Two beams join the nose and tail castings of a spraying drone and carry its tank between them. Neighbours on the left and right are mirrored. Positions are x from the front end and z down from the top face, in mm.

- Length between the castings: 496.
- A hollow spigot, 54 long and open from z 7.5 to 47.5, is glued into each end. It tapers from 20.8 x 50.8 at the casting to 19.7 x 49.7 at its tip. M5 bolts cross it at x/z 16/42, 42/13, 454/42 and 474/13.
- Cross member: M5 bolts in 8 mm spacer tubes at x 329, z 11.5 and 43.5.
- Arm holders: M4 bolts in 6 mm spacer tubes at x 90, 130, 361 and 401, z 12.
- Load cell on top: M3 rivet nuts (5 mm holes) at x 299 and 345; 8 mm lead hole at x 316.
- Tank bolt below: four such nuts at x 172 and 216, 5 either side of the middle.
- Wiring runs inside. The load cell's lead is 2.5 mm thick.
- The rail slopes 10.5 degrees down to its front end.
- Bending: 163 N m at x 216.
- Farm chemicals and hosing.
- 30,000 a year.

A closed section is stiff in bending and hides the wiring, so I saw the rail from an extruded 6063-T6 box and drill it in a jig. The box is 25 x 55 mm with 2 mm walls, which leaves 21 x 51 mm inside: 0.1 mm a side at the spigots' roots and 0.65 mm at their tips, filled with glue. Extrusions of this size vary by 0.2 mm and more either way, so with 21 x 51 mm as the nominal size a small one would jam before it reached the casting. The drawing therefore gives it as the least inside size, which the model shows, and lets the inside run to 21.5 x 51.8 mm. The glue fills that too, and the walls may be as thin as 1.6 mm for it.

The weakest section is at the tank bolt, where two 5 mm holes in the lower wall leave a section modulus of 3,210 mm3. There 163 N m gives 51 MPa, or 62 with walls of 1.6 mm, and the alloy takes about 170.

At the ends the spigots back the walls through the glue, so plain 5.5 mm holes will do if the bolts are tightened once it has set. Elsewhere a tightened bolt would crush the box. Those holes are 8.2 and 6.2 mm, to pass the spacer tubes that take the clamping force.

All crosswise holes go through both walls, and the holes above and below are symmetrical about the middle. One part therefore serves both sides. Powder coat protects the outside from the chemicals; plugs keep it out of the ends, where the glue needs bare metal and the gap is small.

The coat hardly reaches the inside. Wash water gets in round the load cell's lead and runs to the front, where the spigot's lower wall would dam it up to 5.5 mm deep. A 5 mm hole in the middle of the lower wall at x 60, just behind the spigot, lets it out; glue that squeezes into the hole is wiped away before it sets. The hole costs less section than the pair at the tank bolt.

The model, in CadQuery:

```python
"""Side rail. Here x = 0 lies 302 mm behind the front end, and z runs up from the top face."""

import cadquery as cq

RAIL_W, RAIL_H, RAIL_WALL, RAIL_CORNER = 25, 55, 2, 3
FRAME_HALF, RAIL_FRONT, RAIL_REAR = 198, -302, 194
RAIL_Y = FRAME_HALF - RAIL_W / 2
FRONT_BOLTS = [(RAIL_FRONT + 16, -42), (RAIL_FRONT + 42, -13)]
REAR_BOLTS = [(RAIL_REAR - 22, -13), (RAIL_REAR - 42, -42)]
RAIL_DRAIN = (RAIL_FRONT + 60, 5)  # place and diameter; it lets out wash water that the front spigot would dam up
HOLDER_SLEEVE, CROSS_SLEEVE = (4.2, 6), (5.3, 8)  # bore and outside; they keep the bolts from crushing the rails
CELL_LEAD = (-6, 8)
CROSS_X = 27
CROSS_PORTS = 16
CROSS_BOLTS = [(CROSS_X, -RAIL_H / 2 + z) for z in (-CROSS_PORTS, CROSS_PORTS)]
CELL_SCREWS = [(-23, -2.5), (23, -2.5)]
REAR_CELL = (20, -183, 0.8)
TANK_LOCK, TANK_LOCK_SCREWS = (-108, -RAIL_Y, -RAIL_H - REAR_CELL[2]), (22, 5)  # abreast of the tank's centre of mass
CLIP_X = 79
CRADLE_X = -192
HOLDER_FOOT = 20
HOLDER_SCREW_Z = -12
SIDES = (-1, 1)


def bar(width, height, radius):
    return (
        cq.Workplane("XY", origin=((RAIL_FRONT + RAIL_REAR) / 2, 0, -RAIL_H / 2))
        .box(RAIL_REAR - RAIL_FRONT, width, height)
        .edges("|X")
        .fillet(radius)
    )


def make_side_rail():
    rail = bar(RAIL_W, RAIL_H, RAIL_CORNER).cut(
        bar(RAIL_W - 2 * RAIL_WALL, RAIL_H - 2 * RAIL_WALL, RAIL_CORNER - RAIL_WALL)
    )  # the least inside size, so that every rail passes the spigots' roots

    # The same on both walls, so that one rail serves either side.
    side = cq.Workplane("XZ", origin=(0, -RAIL_W / 2, 0))
    holders = [(x + s * HOLDER_FOOT, HOLDER_SCREW_Z) for x in (CLIP_X, CRADLE_X) for s in SIDES]
    for d, spots in (
        (5.5, FRONT_BOLTS + REAR_BOLTS),
        (CROSS_SLEEVE[1] + 0.2, CROSS_BOLTS),
        (HOLDER_SLEEVE[1] + 0.2, holders),
    ):
        rail = rail.copyWorkplane(side).pushPoints(spots).hole(d, RAIL_W + 1)

    # Rear cell: screws and lead, through the top wall
    top = cq.Workplane("XY", origin=(REAR_CELL[0], 0, 0))
    rail = (
        rail.copyWorkplane(top)
        .pushPoints([(x, 0) for x, _ in CELL_SCREWS])
        .hole(5, RAIL_WALL + 1)
        .copyWorkplane(top)
        .pushPoints([(CELL_LEAD[0], 0)])
        .hole(CELL_LEAD[1], RAIL_WALL + 1)
    )

    # Tank lock and drain, through the bottom wall
    return (
        rail.copyWorkplane(cq.Workplane("XY", origin=(TANK_LOCK[0], 0, -RAIL_H)))
        .rarray(2 * TANK_LOCK_SCREWS[0], 2 * TANK_LOCK_SCREWS[1], 2, 2)
        .circle(5 / 2)
        .cutBlind(RAIL_WALL + 1)
        .copyWorkplane(cq.Workplane("XY", origin=(RAIL_DRAIN[0], 0, -RAIL_H)))
        .circle(RAIL_DRAIN[1] / 2)
        .cutBlind(RAIL_WALL + 1)
    )


result = make_side_rail()
```
